A 96 g battery pack stands in the hollow calf of a prosthetic leg and needs a seat that keeps it still in walking. The pack is 68 mm tall, with a rounded-end section of 37.4 mm across the leg by 18.8 mm front to back, and its leads leave the front half of its foot. Measured from that foot along the pack, the calf's curved wall lies about 5 mm behind it near the bottom and 8 mm behind it at 24 mm up. From about 8 mm up, that wall is 1.2 mm thicker, on the pack's side. Valve motors swing close in front of the pack, from 7 mm above its foot. A 2 mm sensor lead passing below must be tied to the seat. The pack has to lift out upward for service. We build 3,000 legs a year.

I hold only the pack's lower 24 mm, in a cup of PC-ABS with 1.2 mm walls and 0.1 mm of play at the foot; its 1° of draft opens upward, to 0.5 mm of play at the rim, so the pack lifts out. In the cup alone the pack's top could nod forward by about 3 mm, so a pull-tab adhesive strip holds the pack to the cup; it is pulled out before the pack is lifted. The mould opens along the same direction.

Four ribs, 1.2 mm thick at the bottom and 1.9 at the top through their draft, bridge the gap to the calf and are trimmed to its curve, less a 0.1 mm glue line. Their lowest 4 mm lie below the calf's thicker part and stand 1.3 mm off the wall, so the bond is 16 mm high. Ribs fill the uneven gap without a thick mass of plastic that would sink. As they are no thinner than the cup's wall, they still leave slight sink marks inside it, which the pack hides and which don't touch its fit. Above a 7 mm lip the front of the cup is cut away, which leaves the space to the motors. An 8 mm notch through lip and floor lets the leads out.

Under the floor a small bridge takes a cable tie for the sensor lead. A window through the floor above it lets the mould's core form the slot, so no slide is needed there.

The model, in CadQuery:

```python
"""Battery cradle, in the leg's axes: x forward, y to the wearer's left, z up from the ground.
The middle of the pack's foot is at (-32, 0, 322), and the pack leans back by 14.3 degrees."""

import math
import cadquery as cq

BOND = 0.1  # glue line
DRAFT = 1
SHUT_OFF = 3
MOULD_R = 0.6
FRAME_ROWS = [(248, -23, 20, 20.5, 2.2), (253, -27, 22, 23, 2.3), (274, -31, 24, 24, 2.3), (300, -40, 27, 26.5, 2.4), (326, -53, 32, 30.5, 2.6), (352, -62, 38, 34, 2.7),
              (377, -66, 43, 36, 2.8), (403, -66, 47, 37, 2.8), (428, -62, 49, 37, 2.9), (453, -56, 49, 36, 3), (479, -49, 46, 35, 3.2), (505, -43, 40, 35, 3.5), (534, -38, 31, 35, 3.7)]
FRAME_WALL = 3
CHARGER_BACKING = (1.2, 3)  # the calf's wall is so much thicker behind the leg's charging pad, and so far round it
TIE_BRIDGE, TIE_SLOT, CRADLE_TIE = (3, 3, 7), (1.6, 3.4), (3, 9)
BATTERY_AT = (-32, 322)
BATTERY_LEAN = 14.3
BATTERY = (37.4, 18.8, 68)
CRADLE_WALL, CRADLE_H, CRADLE_LIP, CRADLE_PLAY, CRADLE_RIB_Y, CRADLE_RIB_W, CRADLE_RIB_Z = 1.2, 24, 7, 0.1, (2.5, 7.5), 1.2, 4


def polar(radius, angle):
    return radius * math.cos(math.radians(angle)), radius * math.sin(math.radians(angle))


def row_at(rows, at):
    """The row at that place, on curves that pass through the given rows and never overshoot them."""
    k = max(0, min(len(rows) - 2, sum(r[0] <= at for r in rows) - 1))
    rate = lambda i, c: (rows[i + 1][c] - rows[i][c]) / (rows[i + 1][0] - rows[i][0])

    def slope(i, c):
        p, q = rate(max(i - 1, 0), c), rate(min(i, len(rows) - 2), c)
        return 2 * p * q / (p + q) if p * q > 0 else 0

    h = rows[k + 1][0] - rows[k][0]
    t = (at - rows[k][0]) / h
    return [(1 + 2 * t) * (1 - t) ** 2 * rows[k][c] + t * (1 - t) ** 2 * h * slope(k, c) + t * t * (3 - 2 * t) * rows[k + 1][c] + t * t * (t - 1) * h * slope(k + 1, c) for c in range(1, len(rows[0]))]


def spot(rows, z, bearing, wall):
    """The point of a sculpted body at height z and that bearing from the front, a wall's thickness inside its skin."""
    def on_skin(z, bearing):
        rear, front, half, n = row_at(rows, z)
        c, s = polar(1, bearing)
        r = (abs(c) ** n + abs(s) ** n) ** (-1 / n)
        return cq.Vector((rear + front) / 2 + (front - rear) / 2 * r * c, half * r * s, z)

    along = (on_skin(z, bearing + 1) - on_skin(z, bearing - 1)).normalized()
    out = cq.Vector(along.y, -along.x, 0)
    low, high = max(z - 3, rows[0][0] - 1), min(z + 3, rows[-1][0] + 1)
    return on_skin(z, bearing) - out * (wall * math.hypot(1, (on_skin(high, bearing) - on_skin(low, bearing)).dot(out) / (high - low)))


def ring(points):
    """A smooth flat curve through the points, in a left and a right half."""
    n = len(points)
    way = lambda k: (points[(k + 1) % n] - points[k - 1]) * (2 / 3) - (points[(k + 2) % n] - points[k - 2]) * (1 / 12)
    return cq.Wire.assembleEdges([
        cq.Edge.makeSpline([points[k % n] for k in range(a, a + n // 2 + 1)], tangents=[way(a), way((a + n // 2) % n)], parameters=list(range(n // 2 + 1)), scale=False)
        for a in (0, n // 2)
    ])


def sections(rows, wall, low, high, count=26, points=32):
    """Level sections of a sculpted body, evenly spaced along its skin."""
    fine = [low + (high - low) * k / 2000 for k in range(2001)]
    sizes, run = [row_at(rows, z)[:3] for z in fine], [0]
    for a, b in zip(sizes, sizes[1:]):
        run.append(run[-1] + math.hypot(fine[1] - fine[0], 2 * max(abs(v - u) for u, v in zip(a, b))))
    levels = [fine[min(sum(s < run[-1] * k / (count - 1) for s in run), 2000)] for k in range(count)]
    return [ring([spot(rows, z, 360 * k / points, wall) for k in range(points)]) for z in levels]


CALF_WALL = FRAME_WALL + CHARGER_BACKING[0]
CRADLE = cq.Location((BATTERY_AT[0], 0, BATTERY_AT[1]), (0, -BATTERY_LEAN, 0))


def drafted_block(length, width, height, draft, foot):
    """A block that stands on the middle of its foot and widens upward by the draft on all four sides."""
    grow = 2 * height * math.tan(math.radians(draft))
    return (
        cq.Workplane(origin=foot)
        .rect(length, width)
        .workplane(offset=height)
        .rect(length + grow, width + grow)
        .loft(ruled=True)
    )


def tie_bridge(x, y):
    """A bridge under the cradle's floor, for a cable tie round the leads."""
    (long, high, wide), root = TIE_BRIDGE, 0.8
    top = -CRADLE_WALL + root
    slot = cq.Workplane(origin=(x, y, top - TIE_SLOT[0] - root)).box(long, TIE_SLOT[1], TIE_SLOT[0] + root, centered=(True, True, False))
    return cq.Workplane(origin=(x, y, top - high - root)).box(long, wide, high + root, centered=(True, True, False)).cut(slot)


def tie_window(x, y):
    """The window behind the bridge, through which the mould's core reaches under it."""
    return drafted_block(TIE_BRIDGE[0], TIE_SLOT[1], 6, SHUT_OFF, (x, y, -CRADLE_WALL - TIE_SLOT[0]))


def cradle_cup(wall=0.0):
    """The battery's room in the cradle, and so much round it, in the cradle's own axes."""
    length, width = (size + 2 * (CRADLE_PLAY + wall) for size in BATTERY[:2])
    height = CRADLE_H + wall
    grow = 2 * height * math.tan(math.radians(DRAFT))
    return (
        cq.Workplane(origin=(0, 0, -wall))
        .slot2D(length, width, 90)
        .workplane(offset=height)
        .slot2D(length + grow, width + grow, 90)
        .loft(ruled=True)
        .faces("<Z")
        .edges()
        .fillet(MOULD_R + wall)
    )


def cradle_opening():
    """Above its lip the cradle is open toward the valve motors, and a notch lets the battery's lead out."""
    notch = drafted_block(BATTERY[1], 8, CRADLE_LIP + CRADLE_WALL, SHUT_OFF, (BATTERY[1] / 2, 0, -CRADLE_WALL))
    return (
        cq.Workplane("XZ")
        .polyline([(4, CRADLE_LIP), (20, CRADLE_LIP), (22, CRADLE_H), (2, CRADLE_H)])
        .close()
        .extrude(25, both=True)
        .union(notch)
    )


# four ribs, bonded to the calf
ribbed = cradle_cup(CRADLE_WALL)
rib_x = -BATTERY[1] / 2 - 4
for y in CRADLE_RIB_Y:
    for way in (-1, 1):
        ribbed = ribbed.union(drafted_block(12, CRADLE_RIB_W, CRADLE_H - CRADLE_RIB_Z, DRAFT, (rib_x, way * y, CRADLE_RIB_Z)))
middle = (CRADLE_H + CRADLE_RIB_Z) / 2
ribbed = ribbed.edges(cq.selectors.BoxSelector((rib_x, -BATTERY[0], middle - 0.1), (0, BATTERY[0], middle + 0.1))).fillet(MOULD_R)

# the room inside the calf, in the cradle's own axes
calf = cq.Solid.makeLoft(sections(FRAME_ROWS, CALF_WALL + BOND, 310, 355, count=8))
calf = cq.Workplane(obj=calf.moved(CRADLE.inverse))

tie_at = (CRADLE_TIE[0], -CRADLE_TIE[1])
cradle = (
    ribbed.intersect(calf)
    .cut(cradle_cup())
    .cut(cradle_opening())
    .union(tie_bridge(*tie_at))
    .cut(tie_window(*tie_at))
)

result = cq.Workplane(obj=cradle.val().moved(CRADLE))
```
